- Joins a cable drum's core and flange to its shaft, one at each end; 100 a year.
- Datum: the core's end face, outward positive.
- Core: tube bored 115 mm, 11 mm deep.
- Flange: 3 mm sheet on the datum, with a 28.3 mm centre hole, four 4.5 mm screw holes on a 45 mm radius at 45°, and four 20 mm air windows on a 36 mm radius at 0°, 90° and so on.
- Shaft: 12 mm, stainless steel 303. One end is bored 8 mm, from outside in to +4 mm; there, at +9.5 mm, leads leave it sideways through a 6 mm hole.
- Shaft bearing: face at +17 mm, inner ring 17.1 mm outside, with a spring washer 0.5 mm high in front.
- Torque up to 2.2 N m, either way. Cooling air must pass through the core.

Core, flange and shaft must run true to one another, so the hub is turned from 6061-T6 and its bore reamed to 12.02 mm.

- The disc is 114.9 mm across and 10 mm thick. It leaves 0.1 mm for glue in the core, and four M4 threads through it hold the flange.
- A 28 mm boss centres the flange and is long enough for a radial M5 set screw at 9.5 mm. The torque makes 2.2 / 0.006 = 370 N at the shaft's surface, shared by two hubs. At the shaft's bored end the screw stands on a wall of only 2 mm, so there it is tightened to just 1 N m. That presses with about 1 / (0.2 x 0.005) = 1000 N and, with a friction of 0.15 at the screw's point and at the bore opposite, holds 2 x 0.15 x 1000 = 300 N against a share of 185 N.
- A 6 mm hole, a quarter turn from the set screw, lets the leads out.
- The nose is only 16.6 mm across, so it presses the inner ring alone. It ends at 16.5 mm, which leaves the washer its 0.5 mm.
- Four 20 mm holes continue the flange's air windows.

The model, in build123d:

```python
"""Drum hub."""

import math
from build123d import *

CUT = Mode.SUBTRACT
PITCH = {2: 0.4, 2.5: 0.45, 3: 0.5, 4: 0.7, 5: 0.8, 10: 1.5}  # metric coarse
DRUM_BOLT_R = 45
HUB_SEAT, HUB_DISC, HUB_BOSS = 115, 10, 16.5  # a wave washer of 0.2 strip, 0.5 high, sits on each boss and can close by 0.3
DRUM_WINDOW_D = 20
DRUM_WINDOW_R = 36
DRUM_HUB = [(6.01, -HUB_DISC, 0.5), (HUB_SEAT / 2 - 0.05, -HUB_DISC, 1), (HUB_SEAT / 2 - 0.05, 0, 0.3), (14, 0), (14, 15, 0.5), (8.3, 15), (8.3, HUB_BOSS), (6.01, HUB_BOSS, 0.3)]


def sin(angle):
    return math.sin(math.radians(angle))


def cos(angle):
    return math.cos(math.radians(angle))


def tan(angle):
    return math.tan(math.radians(angle))


def ring_of(radius, count, start=0):
    return [(radius * cos(start + 360 * k / count), radius * sin(start + 360 * k / count)) for k in range(count)]


def outline(points, plane=Plane.XY):
    """A sketch through points; a third number rounds that corner, as far as its two sides have room."""
    corners = [Vector(p[:2]) for p in points]
    ways = [(b - a).normalized() for a, b in zip(corners, corners[1:] + corners[:1])]
    turns = [ways[k - 1].get_angle(way) for k, way in enumerate(ways)]
    wanted = [p[2] * tan(turn / 2) if len(p) == 3 else 0 for p, turn in zip(points, turns)]
    room = [min(1, ((corners[k] - corners[k - 1]).length - 0.02) / max(wanted[k] + wanted[k - 1], 1e-6)) for k in range(len(points))]
    edges, ends = [], []
    for k, corner in enumerate(corners):
        cut = wanted[k] * min(room[k], room[(k + 1) % len(points)])
        ends.append((corner - ways[k - 1] * cut, corner + ways[k] * cut))
        if cut > 1e-3:
            edges.append(Edge.make_tangent_arc(ends[k][0], ways[k - 1], ends[k][1]))
    edges += [Edge.make_line(ends[k - 1][1], ends[k][0]) for k in range(len(points))]
    return plane * Face(Wire(edges))


def chamfered(section):
    """The corners of a turned section, with its chamfers worked in."""
    points = []
    for before, here, after in zip(section[-1:] + section, section, section[1:] + section[:1]):
        for other in (before, after)[:len(here) - 1]:
            step = here[2] / math.dist(here[:2], other[:2]) if len(here) == 3 else 0
            points.append((here[0] + (other[0] - here[0]) * step, here[1] + (other[1] - here[1]) * step))
    return points


def turned(section, mode=Mode.ADD):
    revolve(outline(chamfered(section), Plane.XZ), Axis.Z, mode=mode)


def drilled(holes):
    """Holes as (diameter, mouth, way, depth, kind); under a "blind tap" the tap drill goes three pitches deeper."""
    cutters = []
    for d, mouth, way, depth, *kind in holes:
        cutters.append(Solid.make_cylinder(d / 2, depth, Plane(mouth, z_dir=way)))
        if kind == ["blind tap"]:
            cutters.append(Solid.make_cylinder((d - PITCH[d]) / 2, depth + 3 * PITCH[d], Plane(mouth, z_dir=way)))
    if cutters:
        add(cutters, mode=CUT)


HUB_SCREW_Z = 9.5
LEAD_WAY = 6
DRUM_BOLTS = ring_of(DRUM_BOLT_R, 4, 45)
DRUM_WINDOWS = ring_of(DRUM_WINDOW_R, 4)
DRUM_HUB_HOLES = [*[(4, (x, y, 0), (0, 0, -1), 10, "tap") for x, y in DRUM_BOLTS], (5, (14, 0, HUB_SCREW_Z), (-1, 0, 0), 9, "tap"),
                  (LEAD_WAY, (0, 14, HUB_SCREW_Z), (0, -1, 0), 10), *[(DRUM_WINDOW_D, (x, y, 0), (0, 0, -1), HUB_DISC) for x, y in DRUM_WINDOWS]]
section = DRUM_HUB
holes = DRUM_HUB_HOLES

with BuildPart() as part:
    turned(section)
    drilled(holes)

result = part.part
```
